- Closes a pocket in the underside of a robotic mower's chassis, where the owner keeps a tracking tag.
- Datum: the pocket's axis and the flat underside around it.
- Pocket: round, 35.9 mm across at the mouth, 35.7 at 3 mm depth, 10 mm deep.
- Tag: a disc 30 mm across and 8 mm thick, itself waterproof. It must not fall out.
- The chassis has two cored holes of 3.5 mm for 4.2 mm thread-forming screws, 27 mm to either side of the axis and 12.5 mm deep.
- Load: only the tag's few grams, with jolts and wet grass brushing past underneath.
- The owner opens it now and then with a screwdriver.
- 60,000 a year.

The cover only has to hold a few grams and stand wet grass, so a flat plate of glass-filled PP is enough, injection moulded in one shot. I make it 68 × 44 mm and 2.5 mm thick, which reaches past both screws. Its corners have a 12 mm radius and its edge leans 2° for release.

A ring 3 mm high stands on the inner face and centres the cover in the pocket, so the owner only has to turn it until the screw holes line up. It is 35.2 mm across at its root, which leaves about 0.4 mm all round. Its bore is 31.4 mm at the narrowest, so the 30 mm tag drops inside it and the full 10 mm of depth stays usable. The tag has 2 mm of play and may rattle.

The two holes are 4.6 mm, free for a 4.2 mm screw. I add no seal, because the tag is waterproof.

The part in CadQuery (millimetres):

```python
"""Tracker cover."""

import cadquery as cq

SIDES = (1, -1)
CLEAR = 4.6
TRACKER_POCKET = (36, 10)
TRACKER_EARS = 27

plate = (
    cq.Sketch()
    .rect(2 * TRACKER_EARS + 14, TRACKER_POCKET[0] + 8)
    .vertices()
    .fillet(12)
)
cover = cq.Workplane("XY").placeSketch(plate).extrude(-2.5, taper=2)

ring = (
    cq.Workplane("XZ")
    .polyline([(TRACKER_POCKET[0] / 2 - r, z) for r, z in ((2.3, 0), (0.4, 0), (0.6, 3), (2.1, 3))])
    .close()
    .revolve(360, (0, 0), (0, 1))
)
cover = cover.union(ring)  # locates it in the pocket

holes = (
    cq.Workplane("XY")
    .pushPoints([(s * TRACKER_EARS, 0) for s in SIDES])
    .circle(CLEAR / 2)
    .extrude(-2.5)
)
cover = cover.cut(holes)

result = cover
```
